One side of a robot's forearm is an open trough with a belt drive in it. It needs a lid that comes off for belt changes.

Zero is the wrist's bend axis on the trough's flat rim, x forward, z up. The rim's outer edge lies 2.3 inside a smooth band round these circles (x, z, radius): (−356, −42, 22), (0, 0, 58), (−178, −124, 240), (−322, 88, 28), (−338, 36, 40), and hollowed underneath by one of radius 178 at (−208, −186). The rim is about 10 wide. Ten M4 threads, 10 deep, are evenly spaced along its middle. Pulleys and their end screws stand up to 14.7 out of the rim.

The lid carries no load, but it meets spatter and clamps, and the trough must stay IP54. We build 1,500 a year.

A long, shallow shell with a curved outline suits a permanent mould: it draws straight off, and 1,500 a year pay for the die. The lid is gravity die-cast in A356, then faced on its rim, drilled, and milled from outside for its screw heads.

It stands 20 high with a 4 roof. The room inside is therefore 16 deep and clears the pulley screws by 1.3. The sides lean in by 5°, and the outer edge is rounded to 11, so clamps slide off.

Screws through the full height would be long, so each sits in an open scallop, 8 wide, with its seat 8 above the rim. An M4 x 16 then has 8 in the thread. The scallops alone would leave a wall of less than 2 to the room, so a 16 mm boss inside backs each one. The faced rim takes liquid gasket for IP54, and the outside is painted.

CAD program (CadQuery, mm):

```python
"""Left cover."""

import math
import cadquery as cq

FOREARM_L = 640
STOCK = 3  # on cast faces that are machined
DRAFT = 2
CLEAR = {3: 3.4, 4: 4.5, 5: 5.5, 6: 6.6, 8: 9, 10: 11, 12: 13.5, 16: 18}  # ISO 273
FOREARM = [(284, -42, 22), (432, -186, -178), (FOREARM_L, 0, 58), (462, -124, 240), (318, 88, 28), (302, 36, 40)]
FORK_RIM = 86
FORK_OUT = 106
RIM_W = 12
COVER_SCREWS = 10
COVER_SINK_D, COVER_SEAT, COVER_BOSS_D = 8, 8, 16  # a boss inside keeps a wall of 4 and more behind each screw's scallop


def facing(y=0):
    """The workplane at y that looks along -Y, with the forearm's origin."""
    return cq.Workplane("XZ", origin=(-FOREARM_L, y, 0))


def polar(r, angle):
    return r * math.cos(math.radians(angle)), r * math.sin(math.radians(angle))


def hull(work, circles, inset=0):
    """The outline of a band laid anticlockwise round circles (u, v, radius); a negative radius is a hollow."""
    circles = [(u, v, r - inset) for u, v, r in circles]
    normals = [
        math.degrees(math.atan2(b[1] - a[1], b[0] - a[0]) - math.acos((a[2] - b[2]) / math.dist(a[:2], b[:2])))
        for a, b in zip(circles, circles[1:] + circles[:1])
    ]
    for k, ((u, v, r), come, go) in enumerate(zip(circles, normals[-1:] + normals[:-1], normals)):
        swept = (go - come) % 360 if r > 0 else -((come - go) % 360)
        turn = [polar(r, come + swept * part) for part in (0, 0.5, 1)]
        start, middle, end = [(u + x, v + y) for x, y in turn]
        work = work.lineTo(*start) if k else work.moveTo(*start)
        work = work.threePointArc(middle, end)
    return work.close()


RIM_INSET = FORK_RIM * math.tan(math.radians(1.5))
SIDE_FACE = (480, 26, 440, 184)  # middle and size of what is faced for a cover


def cover_screws(out=0):
    """Along the middle of the rim, or so much further out."""
    rim = hull(cq.Workplane("XY"), FOREARM, (RIM_W + RIM_INSET) / 2).val()
    places = []
    for k in range(COVER_SCREWS):
        t = (k + 0.2) / COVER_SCREWS
        p, along = rim.positionAt(t), rim.tangentAt(t)
        places.append((round(p.x + along.y * out, 1), round(p.y - along.x * out, 1)))
    return places


def side_cover_casting():
    """About the wrist's bend axis, with its rim on y = 0."""
    depth = FORK_OUT - FORK_RIM + STOCK
    body = hull(facing(STOCK), FOREARM, RIM_INSET).extrude(depth, taper=5)
    body = body.faces("<Y").edges().fillet(11)
    room = hull(facing(STOCK), FOREARM, RIM_W).extrude(depth - 4, taper=3)
    room = room.faces("<Y").edges().fillet(3)
    for at in cover_screws():
        room = room.cut(facing(STOCK).pushPoints([at]).circle(COVER_BOSS_D / 2).extrude(depth, taper=-DRAFT))
    return body.cut(room)


def side_cover_cuts(part):
    depth = FORK_OUT - FORK_RIM
    part = part.cut(facing().center(*SIDE_FACE[:2]).rect(*SIDE_FACE[2:]).extrude(-2 * STOCK))
    part = part.cut(facing().pushPoints(cover_screws()).circle(CLEAR[4] / 2).extrude(depth))
    for (u0, v0), (u1, v1) in zip(cover_screws(COVER_SINK_D), cover_screws()):
        length = math.dist((u0, v0), (u1, v1)) + COVER_SINK_D
        angle = math.degrees(math.atan2(v1 - v0, u1 - u0))
        scallop = (
            facing(-COVER_SEAT)
            .pushPoints([((u0 + u1) / 2, (v0 + v1) / 2)])
            .slot2D(length, COVER_SINK_D, angle)
            .extrude(depth - COVER_SEAT)
        )
        part = part.cut(scallop)
    return part


# drawn towards -Y, then mirrored to the +Y side
result = side_cover_cuts(side_cover_casting()).mirror("XZ")
```
